We need the base plate of a floor-standing laboratory incubator. It takes the weight of the walls and machinery and passes it to two foot rails. Measure x from the middle, y back from the cabinet's front face and z up from the floor.

- **On top, at z = 83:** 20 mm flanges of the side panels, reaching inward from x = ±330, and of the front panel, reaching back from y = 0.
- **Also on top:** the cooling unit's tray, with ST4.2 tapping screws at x = -120 and 205, y = 170 and 550. A 520 × 95 mm drain pan slides out backward from y = 570.
- **Below:** two rails, 54 wide and 640 long, centred on y = 38 and 612. Their undersides are at z = 50, and nothing may hang lower.
- **Load:** 100 kg of cabinet and 46 kg of samples, 146 × 9.81 = 1430 N.

Expect wet floors and drips from the pan. Make 1000 a year.

The plate has to spread 1430 N from thin walls to two rails and give the cooling unit a flat floor. I make it from 2 mm DC01, laser cut with four bends, and powder coated after welding because of the wet floor.

The top is 648 × 638 mm, so each wall flange laps it by 14 mm, 10 of them on flat sheet, enough for spot welds.

All four edges turn down 33 mm. A 33 × 2 strip standing on edge is 33²/2², or about 270 times, as stiff as the same strip lying flat. That keeps the edges straight between the rails. The flanges end level with the rails' undersides and hide them. The two side flanges run the full depth and cover the corners, save for a 2 mm slot beside each end of the front and rear flanges.

Four 3.2 mm pilot holes take the tray's screws. An ST4.2 thread has a pitch of 1.4 mm, so 2 mm sheet holds more than one full turn, which 1 mm sheet would not.

CAD program (FreeCAD, mm):

```python
"""Plinth."""

import FreeCAD as App
import Part
from FreeCAD import Vector

W = 660
D = 650
FOOT_H, BASE_Z, BASE_T, BASE_INSET = 50, 83, 2, 6
PILOT = 3.2
TRAY_SCREWS = [(x, y) for x in (-120, 205) for y in (170, 550)]


def rounded_block(w, y, depth, length, radius):
    """A block from y to depth, centred in x and z, with its two long edges at y rounded."""
    block = Part.makeBox(w, depth - y, length, Vector(-w / 2, y, -length / 2))
    edges = [e for e in block.Edges
             if abs(e.CenterOfMass.y - y) < 1e-6 and abs(e.CenterOfMass.z) < 1e-6]
    return block.makeFillet(radius, edges)


def folded(w, depth, length, t):
    """Bent sheet: a channel of outside width w, open toward +y and centred along z."""
    outside = rounded_block(w, 0, depth, length, 2 * t)
    inside = rounded_block(w - 2 * t, t, depth, length, t)
    return outside.cut(inside)


def tray(w, h, depth, t):
    """A face with four flanges toward +y; the side flanges run past the corners and leave a slot of width t at each."""
    a, b = w / 2, h / 2
    sides = folded(w, depth, h - 4 * t, t)
    ends = folded(h, depth, w - 4 * t, t).rotated(Vector(0, 0, 0), Vector(0, 1, 0), 90)
    flanges = [Part.makeBox(t, depth - 2 * t, h, Vector(x, 2 * t, -b)) for x in (-a, a - t)]
    return sides.multiFuse([ends] + flanges).removeSplitter()


plinth = tray(W - 2 * BASE_INSET, D - 2 * BASE_INSET, BASE_Z - FOOT_H, BASE_T)
plinth.Placement = App.Placement(Vector(0, D / 2, BASE_Z), App.Rotation(Vector(1, 0, 0), -90))

reach = 6
holes = [Part.makeCylinder(PILOT / 2, 2 * reach, Vector(x, y, BASE_Z - reach)) for x, y in TRAY_SCREWS]

result = plinth.cut(holes)
Part.show(result)
```
